A pump's air-bleed tube passes up through the roof of its oil case. This part holds the tube down and closes the seal round it. Measure from the tube's axis, and upward from the milled seat.

- Tube: 11.9 mm neck above a 14 mm collar, whose shoulder is at 2.4 mm.
- Seal: a 13.5 × 3 O-ring round the collar, to be squeezed to 2.4 mm.
- Seat: 22 mm across; outside it the roof is as cast and slopes.
- Threads: two M4, 14 mm to either side, right through the roof.
- A hand knob turns on the tube from 6 mm upward.
- Across the line of the screws, a neighbouring housing begins 10.5 mm from the axis.
- Oil mist outside and in; 3,000 a year.

The knob leaves 3.6 mm of height above the collar, so a flat plate is the natural answer: 3 mm mild steel, laser cut and nickel plated.

It is 40 mm long to take the screws, and has straight sides 20 mm apart, which pass the neighbouring housing by 0.5 mm. The 12.3 mm hole clears the neck but not the collar. The plate therefore comes to rest on the shoulder just as the ring reaches 2.4 mm.

The screws stand outside the seat, so the ends hang free and bend if overtightened. At 0.2 N m each screw pulls about 250 N. Beside the hole, where 7.7 mm of width is left, that gives 250 × 9.8 / 11.6 = 210 MPa, close to the steel's yield. The torque must therefore be held to 0.2 N m, with thread lock to keep the screws in place and to seal their threads, which open into the case outside the ring.

The part in OpenSCAD (millimetres):

```openscad
// Ballast flange. Squeezes an O-ring onto the case until it bears on the tube's collar.
// Its ends stand clear, so its screws take 0.2 N m only.
// z = 0 is the plate's underside, 2.4 mm above the milled seat; the screws lie along y.

$fn = 96;

step = 14;
NECK_D = 12;
CLAMP_T = 3;
width = 20;
corner_r = 1.5;
eps = 0.01;

module outline() {
    offset(r = corner_r)
        offset(delta = -corner_r)
            intersection() {
                circle(r = step + 6);
                square([width, 4 * step], center = true);
            }
}

module hole(r) {
    translate([0, 0, -eps])
        cylinder(r = r, h = CLAMP_T + 2 * eps);
}

difference() {
    linear_extrude(height = CLAMP_T)
        outline();
    hole(NECK_D / 2 + 0.15);
    for (y = [-step, step])
        translate([0, y, 0])
            hole(2.4);
}
```
